The body of a pool-skimming robot boat must displace 2 litres at an 80 to 95 mm draught, lead surface water to a basket and keep electronics dry in sun and salt water; 20,000 a year. In mm from midships (x astern), centre line (y, each side) and keel (z), it takes: a deck at z 140; a 167-wide basket, top z 120.5, front x −100, latch barbs at x 125–137, y 28–44 rising to z 126; basket rails at x −82, 6, 94, y 93, z 124; 36 mm drive spigots at y 133, z 52, face x 83; guards at x 97, y 106/150, z 86; arms at (−98, 177.5) and (−119, 171), z 105; stern caps with 42 mm necks at x 121, y 142, z 115; 69×19×37.5 battery packs at x −73, y 125.5 over 56×20×12 steel weights; a 104×64 board at x −52, z 134; a lid, its skirt reaching down to z 115, with screws at x 104, y 30/80, z 142; and five M8 cable sockets at z 133.4, through the front wall (x −110) at y 9 each side and the stern wall (x 74) at y 0 and 58 each side.

Water has to pass through the middle, so the hull is two floats joined by a bridge whose underside, at z 124, roofs the basket's tunnel. Each float is about 200 long and 63 wide at half draught. Two of them at 86 draught, less their rounded corners, displace about 2.0 litres.

It is one ASA injection moulding with 2 mm walls, because ASA stands sun unpainted and one shell leaves no welded seam below the water line. The floats widen upward, so the dry room opens to the deck and the tunnel opens downward for the tool. Slides form the drive housings, the arms' shelves and the five cable holes.

Ribs cradle each steel weight, with the pack above it. A bulkhead 40 high, its top at z 42, stands between the packs and the shaft seals. A vane from each bow closes the gap beside the basket's mouth. Two loops at the stern catch the latch's barbs, and a ramped rib on each side holds the basket down with 0.5 mm of play.

The model, in build123d:

```python
"""Hull."""

from functools import cache
from math import cos, pi, radians, sin, tan
from build123d import *

WALL = 2.0
PLAY = 0.3  # between mouldings that only meet
PILOT_D, CLEAR_D, BOSS_D = 2.4, 3.4, 6.4
HULL_TOP = 140
FLOAT_IN, FLOAT_OUT = (102.5, 96.5), (161.5, 169)
BOW, TRANSOM = (-123, -129.5), (72, 74.5)
BOW_R_IN, BOW_R_OUT = (31, 35), (24, 30)
BILGE_R, HEEL_R = 16, 6
ROOF, BRIDGE_FRONT = 124, -110  # tunnel roof and its front wall
SEAM = 115
SPONSON_OUT, SPONSON_HIGH, SPONSON_LOW, SPONSON_FULL = 174, 30, 28, 6
TAPER_FROM, TUBE_END, TUBE_Y, TUBE_R = 55, 121, 142, 27
SKIRT_TOE = -29  # front lower corner of the lid's skirt, which hangs outside the dry wall down to the seam
SPONSON_RAKE = 20
UPPER_SIDE, UPPER_STERN, UPPER_FOOT = 166, 74, 90  # the dry wall behind the skirt
OVERHANG, STERN = 89, 115
LOOP_Y, LOOP_END, LOOP_BAR, LOOP_SIDE, LOOP_T = (19, 68), 141, 3.6, 6, 3.4
GUIDE_Y, GUIDE_RAMP = 60, 15  # ribs over the basket
VANE_TIP, VANE_L, VANE_ANGLE, VANE_FOOT = (-102.2, 81.3), 28, 105, 45  # turn all the surface water into the basket's mouth
ENTRY_D, ENTRY_FLAT, ENTRY_Z = 8, 3.6, 133.4  # M8 bulkhead sockets (IEC 61076-2-104)
BOW_ENTRIES, STERN_ENTRIES = (-9, 9), (-58, 0, 58)
DECK_POST, SPRUE_AT = (30, -16), (-6, 14)
LID_WALL = 2.1
STERN_SCREWS = [(104, y) for y in (-80, -30, 30, 80)]
CUP_D = 10.6
NECK_R = 21
DECK_TOP = HULL_TOP + WALL
BOARD_X = -52
BOARD_L = 64
BOARD_W = 104
BOARD_Z = 134
BOARD_HOLES = [(sx * (BOARD_L / 2 - 4.5), sy * (BOARD_W / 2 - 4.5)) for sx in (-1, 1) for sy in (-1, 1)]
PACK_X, PACK_Y, PACK_Z, PACK = -73, 125.5, 17, (69, 19, 37.5)
STRAP_X = -70
STRAP_SPAN = 16.5
STRAP_Z = 17
TRIM_X, TRIM_Z, TRIM = -70, 4, (56, 20, 12)  # flat steel on each keel keeps the hull upright without its basket; the draught is about 85
BULKHEAD_TOP = 42
DRIVE_Y, DRIVE_Z = 133, 52
SHROUD_END, SHROUD_Z, SHROUD_HALF = 83, (27, 83), (25, 27)
POD_SCREW = 17.5
SPIGOT_D = 36
RING_BORE = 39.2
GUARD_X = (102, 115)
GUARD_T = 2.5
GUARD_Z = (20, 86)
GUARD_HALF = (30.4, 33.6)
GUARD_HORN = 106
GUARD_SCREWS, GUARD_TOE, GUARD_WEB = [(97, 106), (97, 150)], 87, (101, 77.5)
SHELF_TOP, ARM_SCREWS = 105, [(-98, 177.5), (-119, 171)]
BASKET_FRONT = -100
BASKET_TOP = 120.5
RAIL_SCREWS = [(x, 93) for x in (-82, 6, 94)]


def slope(angle):
    return tan(radians(angle))


def block(x0, x1, y0, y1, z0, z1):
    return Solid.make_box(abs(x1 - x0), abs(y1 - y0), abs(z1 - z0), Plane((min(x0, x1), min(y0, y1), min(z0, z1))))


def outline(points, radii=None):
    """A closed flat wire through points, its corners rounded by radii."""
    points, edges, ends = [Vector(*p) for p in points], [], []
    for k, (p, r) in enumerate(zip(points, radii or [0] * len(points))):
        a, b = (points[k - 1] - p).normalized(), (points[(k + 1) % len(points)] - p).normalized()
        half = radians(a.get_angle(b)) / 2
        ends.append((p + a * (r / tan(half)), p + (a + b).normalized() * (r / sin(half) - r), p + b * (r / tan(half)), r))
    for (start, crown, end, r), following in zip(ends, ends[1:] + ends[:1]):
        if r:
            edges.append(Edge.make_three_point_arc(start, crown, end))
        edges.append(Edge.make_line(end, following[0]))
    return Wire(edges)


def plan(x0, x1, y0, y1, z, r=0):
    return outline([(x0, y0, z), (x1, y0, z), (x1, y1, z), (x0, y1, z)], r if isinstance(r, tuple) else [r] * 4)


def drafted(x0, x1, y0, y1, z0, z1, draft=1.0, r=0):
    """A block of that plan at z0, which narrows toward z1 by the draft."""
    d = abs(z1 - z0) * slope(draft)
    radii = r if isinstance(r, tuple) else (r,) * 4
    return Solid.make_loft([plan(x0, x1, y0, y1, z0, radii), plan(x0 + d, x1 - d, y0 + d, y1 - d, z1, tuple(v - d if v else 0 for v in radii))], ruled=True)


def prism(points, along, radii=None):
    return Solid.extrude(Face(outline(points, radii)), Vector(*along))


def peg(start, end, d, draft=0.0):
    """A round pin or boss, d across at start, which narrows toward end by the draft."""
    way = Vector(*end) - Vector(*start)
    if not draft:
        return Solid.make_cylinder(d / 2, way.length, Plane(start, z_dir=way))
    return Solid.make_cone(d / 2, d / 2 - way.length * slope(draft), way.length, Plane(start, z_dir=way))


def boss(x, y, face, root, d=BOSS_D):
    return peg((x, y, face), (x, y, root), d, -0.7)


def hole(x, y, z0, z1, d):
    return peg((x, y, z0), (x, y, z1), d)


def pilot(mouth, floor):
    return peg(mouth, floor, PILOT_D, 0.55)


def both_sides(*shapes):
    return [s for shape in shapes for s in (shape, shape.mirror(Plane.XZ))]


def at_height(size, z):
    return size[0] + (size[1] - size[0]) * z / HULL_TOP


def float_plan(z, inset=0.0, stern_r=0):
    x0, x1 = at_height(BOW, z) + inset, at_height(TRANSOM, z) - inset
    y0, y1 = at_height(FLOAT_IN, z) + inset, at_height(FLOAT_OUT, z) - inset
    return plan(x0, x1, y0, y1, z, (at_height(BOW_R_IN, z) - inset, stern_r, stern_r, at_height(BOW_R_OUT, z) - inset))


@cache
def float_body(inset=0.0, top=HULL_TOP):
    body = Solid.make_loft([float_plan(inset, inset), float_plan(top, inset)], ruled=True)
    body = body.fillet(BILGE_R - inset, body.edges().group_by(Axis.Z)[0].sort_by(Axis.X)[:-1])
    return body.fillet(HEEL_R - inset, body.faces().sort_by(Axis.X)[-1].edges().sort_by(Axis.Z)[:-1])


def bridge_body(inset=0.0, top=HULL_TOP):
    front, low = BRIDGE_FRONT + inset, ROOF + inset
    side = [(front - 0.02 * (top - HULL_TOP), -112, top), (front + 0.02 * (HULL_TOP - low), -112, low), (UPPER_STERN + 6, -112, low), (UPPER_STERN + 6, -112, top)]
    return prism(side, (0, 224, 0), (0, 3 - inset, 0, 0))


def upper_wall(inset, draft):
    """The dry room's outline abaft the skirt's toe."""
    drop = (UPPER_FOOT - 40) * slope(draft)
    x, y, r = UPPER_STERN - inset + drop, UPPER_SIDE - inset + drop, 8 - inset
    return drafted(-70, x, -y, y, 40, HULL_TOP + 6, draft, (0, r, r, 0))


def sponson_section(x, side, inset):
    t = (max(x - TAPER_FROM, 0) / (TUBE_END - TAPER_FROM)) ** 2
    start = SPONSON_HIGH if side > 0 else SPONSON_LOW
    half = SPONSON_OUT - TUBE_Y + (TUBE_R - SPONSON_OUT + TUBE_Y) * t - inset
    mid = SEAM - side * bool(inset)
    high = start + (TUBE_R - start) * t - inset + bool(inset)
    n, lean, points = 1 / (1 / SPONSON_FULL + (0.5 - 1 / SPONSON_FULL) * t), slope(1.5), []
    for k in range(17):
        a = pi * k / 16
        r = (abs(cos(a)) ** n + abs(sin(a)) ** n) ** (-1 / n)
        rise = high * r * sin(a)
        points.append(Vector(x, TUBE_Y + (half - lean * rise) * r * cos(a), mid + side * rise))
    ways = [Vector(0, -lean, way * side) * (high * pi / 16) for way in (1, -1)]
    return Wire([Edge.make_spline(points, ways, parameters=list(range(17)), scale=False), Edge.make_line(points[-1], points[0])])


@cache
def sponson_body(side, inset=0.0):
    """The half above (1) or below (-1) the seam."""
    first, last = -60, TUBE_END - max(inset, 0)
    return Solid.make_loft([sponson_section(first + (last - first) * k / 16, side, inset) for k in range(17)])


def ahead_of_toe(rake, shift=0.0):
    """All that lies ahead of a raked plane through the skirt's toe."""
    x = lambda z: SKIRT_TOE + shift - (z - SEAM) * slope(rake)
    return prism([(-200, -200, 70), (x(70), -200, 70), (x(165), -200, 165), (-200, -200, 165)], (0, 400, 0))


def overhang_body(inset=0.0, top=SEAM):
    low = OVERHANG + inset
    side = lambda z: [(60, at_height(FLOAT_IN, z) + inset, z), (STERN - inset - (SEAM - z) * 0.02, at_height(FLOAT_IN, z) + inset, z), (STERN - inset - (SEAM - z) * 0.02, TUBE_Y, z), (60, TUBE_Y, z)]
    return Solid.make_loft([outline(side(low)), outline(side(top))], ruled=True)


def neck_hole():
    return peg((TUBE_END - 4, TUBE_Y, SEAM), (TUBE_END + 1, TUBE_Y, SEAM), 2 * NECK_R + PLAY)


def shroud_body(inset=0.0, start=68, end=SHROUD_END):
    """The housing round each drive's collar, on the transom."""
    low, top = SHROUD_Z[0] + inset, SHROUD_Z[1] if inset else OVERHANG + 1
    half = [h - inset for h in SHROUD_HALF]
    section = lambda x, d: outline([(x, DRIVE_Y - half[0] - d, low - d), (x, DRIVE_Y + half[0] + d, low - d), (x, DRIVE_Y + half[1] + d, top + d), (x, DRIVE_Y - half[1] - d, top + d)], (9 - inset, 9 - inset, 0, 0))
    return Solid.make_loft([section(start, 0), section(end, (end - start) * slope(0.7) * bool(inset))], ruled=True)


def pod_screws():
    return [(sy * POD_SCREW, sz * POD_SCREW) for sy in (-1, 1) for sz in (-1, 1)]


@cache
def dry_room(inset=WALL, top=HULL_TOP + 1):
    abaft = prism([(SKIRT_TOE - inset - 1.4, -200, 45), (100, -200, 45), (100, -200, 150), (SKIRT_TOE - inset - 0.3, -200, 150)], (0, 400, 0)).cut(upper_wall(inset * 1.3, -0.55))
    return float_body(inset, top).fuse(bridge_body(inset, top) & block(-200, 200, 0, 200, 0, 200)).cut(abaft)


@cache
def trough(inset=WALL):
    """The wet space in the sponson and over it, outside the dry wall."""
    above = prism([(SKIRT_TOE - 0.1, 0, SEAM), (130, 0, SEAM), (130, 0, 150), (SKIRT_TOE - 0.5, 0, 150)], (0, 200, 0)).cut(block(0, 140, -1, 104, 100, ROOF + inset))
    over_shroud = drafted(70, SHROUD_END - inset, DRIVE_Y - SHROUD_HALF[1] + inset + 0.3, DRIVE_Y + SHROUD_HALF[1] - inset - 0.3, SHROUD_Z[1] + inset, 95, -1)
    room = sponson_body(-1, inset).cut(ahead_of_toe(SPONSON_RAKE, inset)).fuse(overhang_body(inset, ROOF + 3), above, over_shroud)
    return room.cut(upper_wall(0, 0.55))


def shelf_outline(z, d=0.0):
    return outline([(-92 - d, 160, z), (-92 - d, 183 - d, z), (-112, 183 - d, z), (-128 + d, 173, z), (-117 + d, 155, z)], (0, 4, 8, 5, 0))


def horn_slot(grow=0.0):
    """Takes the end of the guard's outer leg"""
    y = DRIVE_Y + GUARD_HALF[1]
    return drafted(GUARD_X[0] - 0.35 - grow, GUARD_X[1] + 0.35 + grow, y - GUARD_T - 0.2 - grow, y + 1.5 + grow, OVERHANG + 2, GUARD_HORN + 0.4 + grow, 0.6)


def entry_hole(y, x0, x1):
    """Its flat keeps the socket from turning"""
    return peg((x0, y, ENTRY_Z), (x1, y, ENTRY_Z), ENTRY_D + 0.2).cut(block(x0, x1, y - 5, y + 5, ENTRY_Z + ENTRY_FLAT + 0.1, ENTRY_Z + 5))


@cache
def make_hull():
    with BuildPart() as half:
        add([float_body(), bridge_body() & block(-200, 200, 0, 200, 0, 200)])
        add(sponson_body(-1).cut(ahead_of_toe(SPONSON_RAKE)))
        add([overhang_body(), shroud_body()])
        # stern ledge, the wall under it, and the loop that the basket's latch catches in
        add(overhang_body(0, ROOF + WALL) & block(0, STERN - LID_WALL - 0.8, 0, 104, 0, 200))
        add(block(UPPER_STERN, STERN - LID_WALL - 0.8, 0, 98, ROOF, ROOF + WALL))
        add(trough(), mode=Mode.SUBTRACT)
        add(drafted(STERN - 6, LOOP_END, *LOOP_Y, ROOF, ROOF + LOOP_T, 1, 2))
        add(drafted(STERN + 7, LOOP_END - LOOP_BAR, LOOP_Y[0] + LOOP_SIDE, LOOP_Y[1] - LOOP_SIDE, ROOF, ROOF + LOOP_T, -1, 1), mode=Mode.SUBTRACT)
        # collar and screw bosses of the drive
        add(shroud_body(WALL, TRANSOM[0] + 1.6, SHROUD_END + 1), mode=Mode.SUBTRACT)
        add(peg((SHROUD_END - 1, DRIVE_Y, DRIVE_Z), (71, DRIVE_Y, DRIVE_Z), RING_BORE + 3.6, -0.7))
        add([peg((SHROUD_END, DRIVE_Y + y, DRIVE_Z + z), (71, DRIVE_Y + y, DRIVE_Z + z), 7.6, -0.7) for y, z in pod_screws()])
        # shelf for the arm
        add(Solid.make_loft([shelf_outline(SHELF_TOP - 3, 0.1), shelf_outline(SHELF_TOP)], ruled=True))
        add([Solid.make_loft([plan(x - 0.6, x + 0.6, 155, 165.5, SHELF_TOP - 19), plan(x - 0.8, x + 0.8, 155, 179, SHELF_TOP - 2)], ruled=True) for x in (-104.5, -112)])
        # vane from the float's bow to the basket's mouth
        add(drafted(0, VANE_L, -1.35, 1.35, ROOF + 4, VANE_FOOT, 0.55).rotate(Axis.Z, VANE_ANGLE).moved(Pos(*VANE_TIP)))
        add(dry_room(), mode=Mode.SUBTRACT)
        add([hole(x, y, SHELF_TOP - 4, SHELF_TOP + 1, CLEAR_D) for x, y in ARM_SCREWS], mode=Mode.SUBTRACT)
        add([peg((65, DRIVE_Y, DRIVE_Z), (80, DRIVE_Y, DRIVE_Z), SPIGOT_D + 0.4), peg((74, DRIVE_Y, DRIVE_Z), (SHROUD_END + 1, DRIVE_Y, DRIVE_Z), RING_BORE)], mode=Mode.SUBTRACT)
        add(peg((SHROUD_END - 1, DRIVE_Y, DRIVE_Z), (SHROUD_END - 3.2, DRIVE_Y, DRIVE_Z), RING_BORE + 1.4, 20), mode=Mode.SUBTRACT)  # lead-in for the O-ring
        add([pilot((SHROUD_END, DRIVE_Y + y, DRIVE_Z + z), (74.2, DRIVE_Y + y, DRIVE_Z + z)) for y, z in pod_screws()], mode=Mode.SUBTRACT)
        # seat of the stern cap with its keyway, and the trough's drain
        add([neck_hole(), block(TUBE_END - 4, TUBE_END + 1, TUBE_Y - 2.2, TUBE_Y + 2.2, SEAM - NECK_R - 2.2, SEAM), hole(110, TUBE_Y - 4, 80, 93, 4)], mode=Mode.SUBTRACT)
        # seats of guard, rail and battery strap, their screw holes blind
        for x, y in GUARD_SCREWS:
            add([boss(x, y, GUARD_Z[1], OVERHANG + 0.5), boss(x, y, GUARD_Z[1] + 10, OVERHANG + 0.5)])
            add(pilot((x, y, GUARD_Z[1]), (x, y, GUARD_Z[1] + 8.4)), mode=Mode.SUBTRACT)
        add([drafted(x, x + 4.5, GUARD_WEB[0] - 0.9, GUARD_WEB[0] + 0.9, OVERHANG + 0.5, GUARD_Z[1] + lift) for x, lift in ((GUARD_TOE, 0), (GUARD_X[1] - 6, 0.15))])
        add(horn_slot(), mode=Mode.SUBTRACT)
        for x, y in RAIL_SCREWS:
            add(boss(x, y, ROOF + 10.4, ROOF + 1))
            add(pilot((x, y, ROOF), (x, y, ROOF + 8.8)), mode=Mode.SUBTRACT)
        for y in (PACK_Y - STRAP_SPAN, PACK_Y + STRAP_SPAN):
            add(boss(STRAP_X, y, STRAP_Z, 0) & float_body(1))
            add(pilot((STRAP_X, y, STRAP_Z), (STRAP_X, y, 7 if y < PACK_Y else 4.6)), mode=Mode.SUBTRACT)
        # cradle: the trim weight lies in the two middle ribs, and the pack above it on the two end ones
        fore, aft = TRIM_X - TRIM[0] / 2, TRIM_X + TRIM[0] / 2
        ribs = [(fore - 0.8, PACK_Z + 6), (fore + 12, TRIM_Z + 8), (aft - 12, TRIM_Z + 8), (aft + 0.8, PACK_Z + 6)]
        add([drafted(x - 0.75, x + 0.75, PACK_Y - 13, PACK_Y + 13, 0, top, 0.55) & float_body(1) for x, top in ribs])
        add(drafted(fore + 5, aft - 5, PACK_Y - TRIM[1] / 2 - 0.05, PACK_Y + TRIM[1] / 2 + 0.05, TRIM_Z, TRIM_Z + 9, -0.6), mode=Mode.SUBTRACT)
        add(drafted(fore - 2, aft + 2, PACK_Y - PACK[1] / 2 - 0.2, PACK_Y + PACK[1] / 2 + 0.2, PACK_Z, PACK_Z + 8, -1), mode=Mode.SUBTRACT)
        # the pack's front stop, and the bulkhead that keeps a weeping shaft seal from the cells
        fore, aft = PACK_X - PACK[0] / 2 - 0.3, PACK_X + PACK[0] / 2 + 0.3
        add([drafted(-132, fore, PACK_Y - 0.85, PACK_Y + 0.85, 0, PACK_Z + 12, 0.55) & float_body(1), drafted(aft, aft + 1.9, 98, 168, 0, BULKHEAD_TOP, 0.55) & float_body(1)])
        # rib over the basket, ramped astern, and its front stop
        end, low = STERN - 4, BASKET_TOP + 0.5
        ramp = prism([(-120, 0, ROOF + 1), (-120, 0, low), (end - GUIDE_RAMP, 0, low), (end, 0, ROOF), (end, 0, ROOF + 1)], (0, 100, 0))
        add(drafted(BASKET_FRONT, end, GUIDE_Y - 0.7, GUIDE_Y + 0.7, ROOF + 0.5, low) & ramp)
        add(drafted(BASKET_FRONT - 2.1, BASKET_FRONT + 0.05, GUIDE_Y - 8, GUIDE_Y + 8, ROOF + 0.5, BASKET_TOP - 3, 0.6))
    with BuildPart() as hull:
        add(both_sides(half.part))
        # cups for the lid's screws, board bosses, deck post, the sprue's stub and cable entries
        add([boss(x, y, DECK_TOP, ROOF + 1, CUP_D) for x, y in STERN_SCREWS])
        add([boss(x, y, HULL_TOP, ROOF - 1, CUP_D - 2 * WALL) for x, y in STERN_SCREWS], mode=Mode.SUBTRACT)
        add([hole(x, y, HULL_TOP - 1, DECK_TOP + 1, CLEAR_D) for x, y in STERN_SCREWS], mode=Mode.SUBTRACT)
        add([boss(BOARD_X + x, y, BOARD_Z, ROOF + 1) for x, y in BOARD_HOLES])
        add([pilot((BOARD_X + x, y, BOARD_Z), (BOARD_X + x, y, ROOF + 1.4)) for x, y in BOARD_HOLES], mode=Mode.SUBTRACT)
        add([drafted(DECK_POST[0] - a, DECK_POST[0] + a, DECK_POST[1] - b, DECK_POST[1] + b, ROOF + 1, HULL_TOP, 0.6) for a, b in ((9, 1.5), (1.5, 9))])
        add(boss(*SPRUE_AT, DECK_TOP, ROOF + 1, 4.2))
        add([entry_hole(y, BRIDGE_FRONT - 1, BRIDGE_FRONT + 4) for y in BOW_ENTRIES] + [entry_hole(y, UPPER_STERN - 4, UPPER_STERN + 1) for y in STERN_ENTRIES], mode=Mode.SUBTRACT)
    return hull.part


result = make_hull()
```
